Please design a disposable 1.5 mL sample tube, with a captive lid that locks shut. We need 50 million a year, from tools without side slides and with no hand assembly.

It hangs from the top edge of an 11.0 mm hole. Measured from the rim's top face, the tip lies 39.0 to 40.6 mm down, and about the last 18 mm tapers at 17 degrees included. Just below the rim the body is 10.7 to 10.8 mm across; the rim is 13.0 to 13.4 mm. Across the tube, holes are 13.5 mm apart.

Spinning loads the hole's edge with about 400 N. At 100 °C the inside reaches 1.3 bar above the room, and the lid must hold. It is also frozen at -86 °C and autoclaved open at 121 °C. One thumb works the lid; a needle must pierce it. The liquid level must show.

Vessel, hinge and lid are a single injection moulding in medical polypropylene, which stands the autoclave, shows the level and can fold in a thin web. It is moulded with the lid flat open, so the tool opens straight.

The wall is 0.85 mm. Ten teeth and the hinge's arm carry the spin load and lift the flange 1.0 mm, which keeps the lid's hook 0.1 mm clear of the holder.

Over the 9.07 mm bore, 1.3 bar gives 8.4 N, too much for a hot friction plug. A hollow plug therefore does the sealing, with a bead 0.14 mm oversize on the diameter, and a barb overlapping a ledge by 0.35 mm does the holding. A window in the lid's nose lets tool steel form the barb without a slide.

Two bands, 0.35 mm thick, make the hinge. The lid is hollowed to a 1.0 mm plate, thinned to 0.6 mm in the middle for the needle.

CAD program (CadQuery, mm):

```python
"""Tube. Z runs up from 0 at the tip; the rim's top face, from which the brief measures down, is at Z = 39.4."""

from math import cos, pi, radians, sin, sqrt, tan
import cadquery as cq

RIM_Z, BARREL_D, BARREL_DRAFT = 39.4, 10.8, 0.5
CONE_H, CONE_ANGLE, TIP_R = 18.3, 8.4, 2.0
GATE_D, VESTIGE, DIMPLE_D, DIMPLE_H = 0.6, 0.15, 1.5, 0.25  # the gate's pip lies sunk in a dimple at the tip
WALL = 0.85
LEAD_IN, LEAD_IN_H = 0.5, 0.8
BAND, BAND_H, BAND_RUN = 0.03, 2.2, 0.2  # the sealing band narrows the bore, and the bead snaps in under it
FLANGE_D, FLANGE_T, EDGE_R = 13.0, 1.1, 0.2
TEETH, TOOTH_W, TOOTH_H = 10, 2.0, 1.0
LEDGE_X, LEDGE_W, LEDGE_RAMP, LAND = -7.0, 3.0, 25, 0.15  # the ramp leads the barb on
MARKS = [(17.4, 50), (25.6, 100), (33.3, 50)]  # height and arc at 0.5, 1.0 and 1.5 mL
MARK_H, MARK_RISE, MARK_RIDGES = 1.0, 0.04, 4
DRAFT = 3
LID_D, LID_H = 13.2, 1.8
NOSE_X, NOSE_ANGLE = -10.0, 22
TAIL_X, TAIL_ANGLE = 8.5, 18
PLATE_T, SKIRT_T, ROOT_R = 1.0, 0.8, 0.3
HEEL_X, HEEL_W = 6.0, 3.0  # a rib on which the lid rocks at the back of the rim
MEMBRANE_D, MEMBRANE_T, MEMBRANE_SLOPE = 5.0, 0.6, 60  # for piercing
PLUG_H = 3.0
PLUG_T, PLUG_DRAFT = 0.6, 0.5
BEAD, BEAD_H, SQUEEZE = 0.15, 0.4, 0.14  # sealing ridge and its interference on the diameter when seated
HOOK_X, HOOK_L, HOOK_W, HOOK_H, HOOK_R = -7.2, 2.3, 3.5, 2.0, 0.5
BARB, BARB_W, BARB_SLOPE, LATCH_PLAY = 0.35, 2.2, 10, 0.15  # overlap on the ledge; the barb's top slopes less than the friction angle
WINDOW_X = -8.6  # lets the steel through that forms the barb's top
HINGE_W, LOOP_R, ARM_T = 4.8, 1.4, 0.8
WEB_T, WEB_W, SLOT_W = 0.35, 1.8, 1.0  # two bands
AJAR = 30
FLANGE_Z, TOP_Z, ARM_Z, HOOK_Z = RIM_Z - FLANGE_T, RIM_Z + LID_H, RIM_Z - LOOP_R, RIM_Z - HOOK_H
SEAT_Z, CEILING_Z, PLUG_Z = FLANGE_Z - TOOTH_H, TOP_Z - PLATE_T, RIM_Z - PLUG_H
SEAM_Z = RIM_Z + FLANGE_T  # the lid's parting line: level with the flange's underside when the lid lies open
BARB_X = LEDGE_X + BARB
BARB_Z = FLANGE_Z - LATCH_PLAY - BARB * tan(radians(BARB_SLOPE))
WEB_R = LOOP_R - WEB_T / 2
FOLD = cq.Vector(TAIL_X + WEB_R, 0, RIM_Z)


def outer_r(z):
    """The vessel's outside radius at a height."""
    return BARREL_D / 2 - (FLANGE_Z - max(z, CONE_H)) * tan(radians(BARREL_DRAFT)) - max(CONE_H - z, 0) * tan(radians(CONE_ANGLE))


def bore(z, step=0):
    """A point of the vessel's inside, a step nearer to the axis."""
    return outer_r(z) - WALL - step, z


def outline(inset=0):
    """The lid's plan: a round middle, whose sides run straight on to a round nose and a square tail."""
    r, nose_x, tail_x = LID_D / 2 - inset, NOSE_X + inset, TAIL_X - inset
    front_x, front_y = -sin(radians(NOSE_ANGLE)), cos(radians(NOSE_ANGLE))
    back_x, back_y = sin(radians(TAIL_ANGLE)), cos(radians(TAIL_ANGLE))
    nose_r = (r - nose_x * front_x) / (1 + front_x)
    cheek_x, cheek_y = nose_x + nose_r + nose_r * front_x, nose_r * front_y
    corner_y = (r - tail_x * back_x) / back_y
    wire = (
        cq.Workplane("XY")
        .moveTo(tail_x, -corner_y)
        .lineTo(tail_x, corner_y)
        .lineTo(r * back_x, r * back_y)
        .threePointArc((0, r), (r * front_x, r * front_y))
        .lineTo(cheek_x, cheek_y)
        .threePointArc((nose_x, 0), (cheek_x, -cheek_y))
        .lineTo(r * front_x, -r * front_y)
        .threePointArc((0, -r), (r * back_x, -r * back_y))
        .close()
        .val()
    )
    return cq.Sketch().face(wire)


def pad(x0, x1, width, corner):
    """A plan with round corners, on the middle line."""
    return cq.Sketch().push([((x0 + x1) / 2, 0)]).rect(x1 - x0, width).reset().vertices().fillet(corner)


def drafted(plan, z, to, angle=DRAFT):
    """A plan, drawn up or down from one level to another, and narrowing by its draft."""
    return cq.Workplane("XY", origin=(0, 0, z)).placeSketch(plan).extrude(to - z, taper=angle)


def swing(flat=False):
    """The lid's move from shut: ajar, or flat open on straight bands, as moulded."""
    unrolled = cq.Vector((pi - 2) * WEB_R if flat else 0, 0, 0)
    turn = cq.Location((0, 0, 0), (0, 1, 0), 180 if flat else AJAR)
    return cq.Location(FOLD + unrolled) * turn * cq.Location(FOLD * -1)


def lug(width, *corners):
    """A side view, given its width at the parting line and drafted away from there."""
    slim = width / 2 - LID_H * tan(radians(DRAFT))
    section = (
        cq.Workplane("YZ", origin=(-LID_D, 0, FLANGE_Z))
        .polyline([(-width / 2, 0), (-slim, -LID_H), (slim, -LID_H), (width / 2, 0), (slim, LID_H), (-slim, LID_H)])
        .close()
        .extrude(2 * LID_D)
    )
    return cq.Workplane("XZ", origin=(0, width, 0)).polyline(list(corners)).close().extrude(2 * width).intersect(section)


def vessel():
    tip, neck, rim = (outer_r(0), 0), (BARREL_D / 2, FLANGE_Z), (FLANGE_D / 2 - FLANGE_T * tan(radians(DRAFT)), RIM_Z)
    mouth, lip, seat = bore(RIM_Z - LEAD_IN_H, BAND), bore(RIM_Z - BAND_H, BAND), bore(RIM_Z - BAND_H - BAND_RUN)
    floor, pip = bore(DIMPLE_H + WALL), DIMPLE_H - VESTIGE
    root, flange = (BARREL_D - WALL) / 2, (BARREL_D + FLANGE_D) / 4
    points = [(0, pip), (GATE_D / 2, pip), ((GATE_D + VESTIGE) / 2, DIMPLE_H), (DIMPLE_D / 2 - DIMPLE_H, DIMPLE_H), (DIMPLE_D / 2, 0),
              tip, (outer_r(CONE_H), CONE_H), neck, (FLANGE_D / 2, FLANGE_Z), rim, (mouth[0] + LEAD_IN, RIM_Z),
              mouth, lip, seat, bore(CONE_H), floor, (0, floor[1])]
    section = cq.Sketch().polygon(points + points[:1])
    for corner, radius in ((tip, TIP_R), (floor, TIP_R - WALL), (neck, EDGE_R), (rim, EDGE_R), (mouth, WALL), (lip, WALL)):
        section = section.reset().vertices(cq.selectors.NearestToPointSelector((*corner, 0))).fillet(radius)
    part = cq.Workplane("XZ").placeSketch(section.reset()).revolve(360, (0, 0, 0), (0, 1, 0))
    # Collar teeth, flush with the flange
    collar = cq.Workplane("XY", origin=(0, 0, FLANGE_Z)).circle(FLANGE_D / 2).extrude(-TOOTH_H, taper=DRAFT)
    teeth = (
        cq.Workplane("XY", origin=(0, 0, FLANGE_Z))
        .polarArray(root + BARREL_D / 4, 90, 360, TEETH)
        .rect(BARREL_D / 2, TOOTH_W)
        .extrude(-TOOTH_H, taper=DRAFT)
    )
    part = part.union(collar.intersect(teeth))
    # Catch ledge
    setback = (FLANGE_T - LAND) * tan(radians(LEDGE_RAMP))
    part = part.union(lug(LEDGE_W, (LEDGE_X, FLANGE_Z), (-flange, FLANGE_Z), (-flange, RIM_Z), (LEDGE_X + setback, RIM_Z),
                          (LEDGE_X, FLANGE_Z + LAND)))
    # Hinge arm, which tapers to the bands
    part = part.union(lug(HINGE_W, (root, SEAT_Z), (FLANGE_D / 2, SEAT_Z), (TAIL_X, ARM_Z), (TAIL_X, ARM_Z + WEB_T),
                          (TAIL_X - LOOP_R, ARM_Z + ARM_T), (root, ARM_Z + ARM_T)))
    # Graduations
    for z, arc in MARKS:
        levels = [z + MARK_H / 2 * (k / MARK_RIDGES - 1) for k in range(2 * MARK_RIDGES + 1)]
        mark = (
            cq.Workplane("XZ")
            .polyline([(outer_r(h) + k % 2 * MARK_RISE, h) for k, h in enumerate(levels)] + [bore(z, -WALL / 2)])
            .close()
            .revolve(arc, (0, 0, 0), (0, 1, 0))
            .rotate((0, 0, 0), (0, 0, 1), -90 - arc / 2)
        )
        part = part.union(mark)
    return part


def window():
    """The opening in the lid's nose, which cores out the hook and ends on the barb's top."""
    above = (
        cq.Workplane("XY")
        .box(LID_D, LID_D, LID_D, centered=(True, True, False))
        .rotate((0, 0, 0), (0, 1, 0), BARB_SLOPE)
        .translate((BARB_X, 0, BARB_Z))
    )
    return drafted(pad(WINDOW_X, BARB_X + HOOK_R, BARB_W, HOOK_R), BARB_Z, TOP_Z, -DRAFT).intersect(above)


def lid():
    crest = bore(PLUG_Z + BEAD_H, -SQUEEZE / 2)
    plug_r, lean = crest[0] - BEAD, (CEILING_Z - PLUG_Z) * tan(radians(PLUG_DRAFT))
    hook = pad(HOOK_X - HOOK_L, HOOK_X, HOOK_W, HOOK_R)
    heel = pad(HEEL_X - SKIRT_T / 2, HEEL_X + SKIRT_T / 2, HEEL_W, ROOT_R)
    hollow = (
        outline(SKIRT_T)
        .push([(HOOK_X - HOOK_L / 2, 0)])
        .rect(HOOK_L, HOOK_W, mode="s")
        .reset()
        .vertices(cq.selectors.BoxSelector((NOSE_X, -HOOK_W, -1), (HOOK_X + 0.1, HOOK_W, 1)))
        .fillet(HOOK_R)
        .reset()
    )
    part = drafted(outline(), SEAM_Z, TOP_Z).union(drafted(outline(), SEAM_Z, RIM_Z))
    part = part.edges("<Z").fillet(EDGE_R)
    # Hook
    part = part.union(drafted(hook, RIM_Z, HOOK_Z))
    part = part.edges("<Z").fillet(ROOT_R)
    # Hollow inside the skirt
    part = part.cut(drafted(hollow, RIM_Z, CEILING_Z).cut(drafted(heel, RIM_Z, CEILING_Z, -DRAFT)))
    # Plug with its sealing bead
    shoulder = (plug_r, crest[1] + 1.5 * BEAD_H)
    upper = cq.Edge.makeTangentArc(cq.Vector(*crest), cq.Vector(0, 1, 0), cq.Vector(*shoulder))
    plug = (
        cq.Workplane("XZ")
        .moveTo(*shoulder)
        .threePointArc(upper.positionAt(0.5).toTuple()[:2], crest)
        .tangentArcPoint((plug_r - BEAD, PLUG_Z), relative=False)
        .lineTo(plug_r - PLUG_T, PLUG_Z)
        .lineTo(plug_r - PLUG_T - lean, CEILING_Z)
        .lineTo(plug_r + lean, CEILING_Z)
        .close()
        .revolve(360, (0, 0, 0), (0, 1, 0))
    )
    part = part.union(plug)
    part = part.edges().filter(lambda edge: abs(edge.Center().z - CEILING_Z) < 0.01).fillet(ROOT_R)
    # Membrane
    part = part.cut(
        cq.Workplane("XY", origin=(0, 0, CEILING_Z)).circle(MEMBRANE_D / 2).extrude(PLATE_T - MEMBRANE_T, taper=MEMBRANE_SLOPE)
    )
    # Barb, with a lead-in under it
    back = HOOK_X - HOOK_R - LAND
    barb = (
        cq.Workplane("XZ", origin=(0, BARB_W / 2, 0))
        .polyline([(back, HOOK_Z), (LEDGE_X - LAND, HOOK_Z), (BARB_X, BARB_Z - LAND), (BARB_X, BARB_Z),
                   (back, BARB_Z + (BARB_X - back) * tan(radians(BARB_SLOPE)))])
        .close()
        .extrude(BARB_W)
    )
    return part.union(barb).cut(window())


flat = False

start = (TAIL_X, RIM_Z - WEB_R)
end = cq.Vector(*(swing(flat) * cq.Location((TAIL_X - WEB_T, 0, RIM_Z + WEB_R))).toTuple()[0])
tube = vessel().union(lid().val().moved(swing(flat)))
# Hinge bands, rounded into the lid's tail
web = cq.Workplane("XZ", origin=(0, -SLOT_W / 2, 0))
if flat:
    web = web.moveTo((start[0] + end.x) / 2, start[1]).slot2D(end.x - start[0] + WEB_T, WEB_T)
else:
    web = (
        web.moveTo(*start)
        .threePointArc((TAIL_X + WEB_R * sqrt(0.5), RIM_Z - WEB_R * sqrt(0.5)), (FOLD.x, FOLD.z))
        .tangentArcPoint((end.x, end.z), relative=False)
        .offset2D(WEB_T / 2)
    )
web = web.extrude(WEB_W)
tube = tube.union(web).union(web.mirror("XZ"))
tube = (
    tube.edges()
    .filter(lambda edge: abs(edge.Length() - WEB_W) < 0.001)
    .sort(lambda edge: (edge.Center() - end).Length)[:4]
    .fillet(ROOT_R)
)

result = tube
```
